The mouth of a cold bath in a laboratory cabinet needs an edging that also retains the bath's cover.

Datum: upper face of the deck, on the bath's axis.

- Deck: 2 mm steel with a 190 mm hole and a sharp cut edge.
- Bath well below: 189 mm inside diameter, rounded mouth starting 5 mm below the datum.
- Cover: soft foam plug, 182 mm across, with a foot 188 mm across whose upper face lies 17 mm below the datum. It goes in and out by hand from above.
- A floating flask pushes the cover up with 12 N; the cover must stay.
- Liquid spilt on the deck must not run into the bath or down between deck and well.
- Ethanol splashes, cold from below: the bath goes down to -55 °C. Fitted without tools or glue. Make 300 a year.

One ring has to grip the deck, seal the well's mouth and catch the cover. Moulded EPDM does all three: it stands ethanol and can be folded through the hole by hand. It must be a grade rated to -55 °C; ordinary nitrile is good to about -30 °C only.

A barb reaches 1.5 mm under the deck, and a flange 204 mm across lies on top, so the cut edge is wrapped and the ring resists lifting. Below, the ring is 190 mm across and squeezes into the 189 mm well. The flange stands 6 mm high as a dam against spills.

The bore is 182.4 mm as moulded; squeezed into the well, its lower part closes by about 1 mm and pinches the 182 mm cover by 0.3 mm a side, which soft foam takes. It ends 17 mm down. The cover's foot catches 2.8 mm under this edge all round. The upper 6 mm of the bore flare to 188 mm, which leads the foot in.

The lower edge sits against cold steel, and even this rubber stiffens in the cold; the snap has to be tested at working temperature.

The well alone does not keep the ring tight in the cold. Rubber shrinks about 0.16 mm per metre and kelvin more than steel, so the squeeze of 0.5 mm a side in the well is gone once the lower edge is some 33 K colder than at fitting. So the ring seals on the warm deck instead. A groove 2 mm high, like the deck itself, would not press on it. The barb's upper face therefore lies 1.7 mm below the datum: the groove pinches the deck by 0.3 mm, which draws the flange down and stops spills there.

The model, in CadQuery:

```python
"""Trap rim."""

import cadquery as cq

T = 2
WELL_R = 95
COVER_R = 91
COVER_BOTTOM = -25
TRAP_RIM_R = 102
TRAP_RIM_H = 6
PINCH = 0.3  # the groove is this much lower than the deck is thick, and seals there when the well is cold
CATCH_R, CATCH_Z = COVER_R + 3, COVER_BOTTOM + 8  # the cover's foot snaps under the rim and holds the floating flask down

bore, barb = COVER_R + 0.2, [(WELL_R, -T - 4), (WELL_R + 1.5, -T - 1), (WELL_R + 1.5, PINCH - T), (WELL_R, PINCH - T)]  # it hooks under the deck

result = (
    cq.Workplane("XZ")
    .polyline([
        (bore, CATCH_Z), (WELL_R - 1, CATCH_Z), (WELL_R, CATCH_Z + 4), *barb, (WELL_R, 0), (TRAP_RIM_R, 0),
        (TRAP_RIM_R - 0.2, 1.5), (TRAP_RIM_R - 5, TRAP_RIM_H), (CATCH_R, TRAP_RIM_H), (bore, 0),
    ])
    .close()
    .revolve(360, (0, 0, 0), (0, 1, 0))
    .edges(">Z")
    .edges(cq.selectors.RadiusNthSelector(-1))
    .fillet(2)
)
```
